Inside the mast of a pallet wrapper, 400 a year, this piece carries eight guide rollers and, on a neck of 40 x 240 mm welded to its rear, an overhanging film carriage; all in all, this piece included, 54 kg are lifted. From its centre, y across and z up, four rollers screw on with M8 from the sides at y = ±84 and z = ±158, the upper two 0.8 mm to the rear and the lower two 0.8 mm to the front, and four from the front at y = ±67.3 and z = ±108; the upper and the lower pair at the sides take up to about 500 N each, and the front rollers up to 560 N. The lift chain pulls on an 8 mm arm welded upright to the front, at y = 16 to 24 and z = -22 to 52. At the ends of travel, 30 mm buffers at y = ±62 meet it at z = ±180, while a limit switch, lying between y = -22 and 40.5, reaches 53 mm past each buffer's face and must be pressed 3 mm at its tip at y = 40.5, 33 mm in.

All rollers need threads, four of them in the plate's edge, so I use 20 mm S235, laser-cut and tapped. An M8 thread in the edge, offset by 0.8 mm, still has 5 mm of steel beside it.

The plate is 168 mm wide and 360 mm high, as rollers and buffers demand. A mouth 62 mm deep at each end clears the switch by 9 mm. One flank of the mouth slopes in to y = 37.5 and then runs straight: the slope presses the switch by 3 mm, and the straight part holds it there. No separate cam is needed. The ears beside the mouth land on the buffers.

Between the rollers the plate narrows to 80 mm, which is still twice the neck's width. That takes off 2 x 44 x 176 x 20 mm³, or 2.4 kg that the lift needn't raise.

The part in FreeCAD (millimetres):

```python
"""Trolley."""

import math
import FreeCAD as App
import Part
from FreeCAD import Vector

SIDES = (-1, 1)  # left, right
PITCH = {3: 0.5, 4: 0.7, 5: 0.8, 6: 1, 8: 1.25, 10: 1.5, 12: 1.75}  # ISO 261 coarse threads
BUFFER_H = 25
SWITCH_PITCH = 25
SWITCH_REACH = 28
SWITCH_PRESS = 3
SWITCH_NOSE = SWITCH_PITCH / 2 + SWITCH_REACH  # a switch's free tip, from the trolley's middle (y = 0)
DECK_LOW, DECK_T = 190, 10
DECK_TOP = DECK_LOW + DECK_T
MAST_HALF = 115
MAST_TOP = 2720
MAST_T = 2.5
CAP_T = 10
CAP_LOW = MAST_TOP - CAP_T
LIFT_TRAVEL = 2100
GUIDE_D = 40
GUIDE_PLAY = 0.2
TRACK, TRACK_GAP = (5, 25), 42  # flat bar on edge inside each mast half, welded against a gauge bar
ROLLER_SHIFT = (TRACK_GAP - GUIDE_D) / 2 - GUIDE_PLAY  # the overhang keeps the upper rollers on the rear wall and the lower ones on the tracks
TROLLEY_T, TROLLEY_HALF, TROLLEY_LOW = 20, 84, DECK_TOP + BUFFER_H
TROLLEY_H = CAP_LOW - BUFFER_H - LIFT_TRAVEL - TROLLEY_LOW
MAIN_ROLLER_Z = 158
SIDE_ROLLER_Z = 108
SIDE_ROLLER_Y = MAST_HALF - MAST_T - TRACK[1] - GUIDE_PLAY - GUIDE_D / 2


def outline(x, *corners):
    """A face across the x axis, through rounded corners (y, z, radius)."""
    points = [Vector(x, y, z) for y, z, radius in corners]
    arcs = []
    for i, (y, z, radius) in enumerate(corners):
        corner = points[i]
        back = (points[i - 1] - corner).normalize()
        ahead = (points[(i + 1) % len(points)] - corner).normalize()
        half = back.getAngle(ahead) / 2
        reach = radius / math.tan(half)
        middle = corner + (back + ahead).normalize() * (radius / math.sin(half) - radius)
        arcs.append((corner + back * reach, middle, corner + ahead * reach))
    edges = []
    for i, (start, middle, end) in enumerate(arcs):
        edges.append(Part.LineSegment(arcs[i - 1][2], start).toShape())
        edges.append(Part.Arc(start, middle, end).toShape())
    return Part.Face(Part.Wire(edges))


def tapped(size, depth, mouth, along):
    """A blind tapped hole, with its core hole three pitches deeper."""
    core, drilled = (size - PITCH[size]) / 2, depth + 3 * PITCH[size]
    thread = Part.makeCylinder(size / 2, depth, mouth, along)
    drill = Part.makeCylinder(core, drilled - depth, mouth + along * depth, along)
    tip = Part.makeCone(core, 0, core * math.tan(math.radians(31)), mouth + along * drilled, along)
    return thread.multiFuse([drill, tip])


def make_trolley():
    top, mouth, land, waist, ear = TROLLEY_H / 2, 46, SWITCH_NOSE - SWITCH_PRESS, 40, SIDE_ROLLER_Z - 20
    notch = [(mouth, top, 3), (land, top - 28, 5), (land, top - 62, 6), (-mouth, top - 62, 6), (-mouth, top, 3)]  # its ramp has pressed a limit switch by 3 mm about 5 mm before the buffers
    end = [(waist, ear, 12), (TROLLEY_HALF, ear, 5), (TROLLEY_HALF, top, 5), *notch, (-TROLLEY_HALF, top, 5), (-TROLLEY_HALF, ear, 5), (-waist, ear, 12)]
    profile = outline(-TROLLEY_T / 2, *end, *[(y, -z, r) for y, z, r in end[::-1]])
    part = profile.extrude(Vector(TROLLEY_T, 0, 0))
    for s in SIDES:
        for j in SIDES:
            seat = Vector(j * ROLLER_SHIFT, s * TROLLEY_HALF, j * MAIN_ROLLER_Z)
            part = part.cut(tapped(8, 16, seat, Vector(0, -s, 0)))
    for s in SIDES:
        for j in SIDES:
            seat = Vector(-TROLLEY_T / 2, s * SIDE_ROLLER_Y, j * SIDE_ROLLER_Z)
            part = part.cut(Part.makeCylinder(8 / 2, TROLLEY_T, seat, Vector(1, 0, 0)))
    return part


result = make_trolley()
Part.show(result)
```
